The shaft of a 3,000 rpm servo motor carries a pulley, the rotor core and an encoder wheel. Take the pulley's shoulder as zero. In front of it the pulley needs 19 x 40 mm, a 6 x 6 x 32 key and an M6 end thread. Behind it come a 25 mm lip seal (1.5 to 8.5), a 25 mm bearing (12 to 27), the core with a 28 mm bore (60 to 140), a 20 mm bearing (162 to 176) and the wheel with a 12 mm bore (180 to 191), held by an M5 screw. Both bearings are secured by circlips. The belt pulls 500 N at the middle of the shaft end, thrust is 150 N and torque peaks at 9 Nm. The rotor's air gap is only 0.3 mm, so bending matters. Build quantity: 2,000 a year.

Stiffness sets the diameters, not strength. The belt gives about 15 MPa at the shoulder, where C45 bears hundreds. With at least 26 mm between the bearings, the shaft bows about 0.006 mm there, 2 % of the air gap.

It is turned from bar, and the seats are ground between centres. A 32 mm collar from 27 to 60 mm stops the front bearing on one side and the core on the other. From there the steps fall to 28, 26, 20 and 12 mm, so core, rear bearing and wheel each slide on from the rear and meet their own shoulder.

The core's seat is 0.05 mm oversize and knurled to carry the 9 Nm. The front bearing's seat, 25.01 mm, runs on under the seal. A lip seal wants about 45 HRC there, and untreated C45 has some 200 HB, under 20 HRC, so the lip would wear a groove. The shaft is therefore induction hardened from 1.5 to 8.5 mm, to at least 45 HRC and 0.5 mm deep after grinding. This is done before the seats are ground, so that grinding takes out any warp. The shaft ends 2 mm inside the wheel's hub, so the M5 screw clamps the wheel and not the shaft.

The part in build123d (millimetres):

```python
"""Shaft. z = 0 is the pulley's shoulder and +z points to the pulley's end, so places behind the shoulder are negative; names in _X are places along z. The core's seat is knurled, and the shaft is induction hardened under the lip seal, from z = -1.5 to -8.5."""

import math
from functools import cache
from build123d import *

PITCH = {2.5: 0.45, 3: 0.5, 4: 0.7, 5: 0.8, 6: 1, 16: 1.5, 20: 1.5, 23: 1}
TAP_DRILL = {2.5: 2.05, 3: 2.5, 4: 3.3, 5: 4.2, 6: 5, 16: 14.5, 20: 18.5}
DRILL_POINT = 140
LEAD_IN = 0.5
SHEET_T, SHEETS = 0.5, 160
STACK_L, STACK_X = SHEETS * SHEET_T, -60
ROTOR_BORE = 28
CORE_FIT = 0.05
END_D, END_L, END_CHAMFER = 19, 40, 1
KEY_W, KEY_L, KEY_DEEP, KEY_FIT, END_THREAD = 6, 32, 3.5, 0.03, 16  # the keyway is P9
FRONT_BEARING, FRONT_BEARING_X = (25, 52, 15), -12  # ISO 15 size 6205
REAR_BEARING, REAR_BEARING_X = (20, 47, 14), -162  # ISO 15 size 6204
SEAT_FIT = 0.01
CLIP_SLOT = 1.3
FRONT_GROOVE = 23.9
REAR_GROOVE = 19
SHAFT_COLLAR_D, SHAFT_REAR_D = 32, 26
WHEEL_SEAT_D, SHAFT_END_X, WHEEL_THREAD = 12, -189, 16
WHEEL_X = -180
WHEEL_FIT = 0.02
HIGH = (Align.CENTER, Align.CENTER, Align.MAX)


def slope(degrees):
    return math.tan(math.radians(degrees))


def outline(points, plane=Plane.XY):
    """A face through corners (u, v), or (u, v, radius) where the corner is rounded."""
    with BuildSketch(plane) as shape:
        with BuildLine():
            Polyline(*[p[:2] for p in points], close=True)
        make_face()
        for u, v, radius in (p for p in points if len(p) == 3):
            fillet(shape.vertices().sort_by_distance((u, v, 0))[0], radius)
    return shape.sketch


def half_section(*points):
    """Half the section of a round piece, through corners (r, z)."""
    return outline(points, Plane.XZ)


def drilled_depth(d, thread):
    return thread + 2 * PITCH[d]


@cache
def tapped_hole(d, thread):
    """A blind tapped hole from z = 0 down, with the drill's run-out and point."""
    core, floor = TAP_DRILL[d] / 2, -drilled_depth(d, thread)
    with BuildPart() as hole:
        revolve(half_section((0, 0), (d / 2, 0), (d / 2, -thread), (core, -thread), (core, floor), (0, floor - core / slope(DRILL_POINT / 2))), Axis.Z)
    return hole.part


FRONT_SEAT_R, REAR_SEAT_R, CORE_R = (FRONT_BEARING[0] + SEAT_FIT) / 2, (REAR_BEARING[0] + SEAT_FIT) / 2, (ROTOR_BORE + CORE_FIT) / 2
WHEEL_SEAT_R = (WHEEL_SEAT_D + WHEEL_FIT) / 2
FRONT_SHOULDER_X, FRONT_CLIP_X, REAR_CLIP_X = FRONT_BEARING_X - FRONT_BEARING[2], FRONT_BEARING_X, REAR_BEARING_X - REAR_BEARING[2]
STACK_END_X = STACK_X - STACK_L
SHAFT_FRONT = [(END_D / 2 - END_CHAMFER, END_L), (END_D / 2, END_L - END_CHAMFER), (END_D / 2, 0, 0.6), (FRONT_SEAT_R - 0.6, 0), (FRONT_SEAT_R, -1.5),
               (FRONT_SEAT_R, FRONT_SHOULDER_X), (SHAFT_COLLAR_D / 2 - LEAD_IN, FRONT_SHOULDER_X), (SHAFT_COLLAR_D / 2, FRONT_SHOULDER_X - LEAD_IN)]
SHAFT_REAR = [(WHEEL_SEAT_R - LEAD_IN, SHAFT_END_X), (WHEEL_SEAT_R, SHAFT_END_X + LEAD_IN), (WHEEL_SEAT_R, WHEEL_X),
              (REAR_SEAT_R - LEAD_IN, WHEEL_X), (REAR_SEAT_R, WHEEL_X + LEAD_IN), (REAR_SEAT_R, REAR_BEARING_X),
              (SHAFT_REAR_D / 2 - LEAD_IN, REAR_BEARING_X), (SHAFT_REAR_D / 2, REAR_BEARING_X + LEAD_IN), (SHAFT_REAR_D / 2, STACK_END_X - 4),
              (CORE_R, STACK_END_X - 1), (CORE_R, STACK_X), (SHAFT_COLLAR_D / 2, STACK_X)]
CLIP_GROOVES = [(FRONT_GROOVE, FRONT_CLIP_X), (REAR_GROOVE, REAR_CLIP_X - CLIP_SLOT)]  # diameter, and the z of the rear flank

with BuildPart() as shaft:
    revolve(half_section((0, END_L), *SHAFT_FRONT, *reversed(SHAFT_REAR), (0, SHAFT_END_X)), Axis.Z)
    for d, x in CLIP_GROOVES:
        revolve(half_section((d / 2, x), (d, x), (d, x + CLIP_SLOT), (d / 2, x + CLIP_SLOT)), Axis.Z, mode=Mode.SUBTRACT)
    with BuildSketch(Plane.YZ.offset(END_D / 2 - KEY_DEEP)):
        with Locations((0, END_L / 2)):
            SlotOverall(KEY_L, KEY_W - KEY_FIT, rotation=90)
    extrude(amount=KEY_W, mode=Mode.SUBTRACT)
    with Locations((0, 0, END_L)):
        add(tapped_hole(6, END_THREAD), mode=Mode.SUBTRACT)
        Cone(3, 3.8, 1.4, align=HIGH, mode=Mode.SUBTRACT)
    with Locations(Location((0, 0, SHAFT_END_X), (180, 0, 0))):
        add(tapped_hole(5, WHEEL_THREAD), mode=Mode.SUBTRACT)
        Cone(2.5, 3.3, 1.4, align=HIGH, mode=Mode.SUBTRACT)

result = shaft.part
```
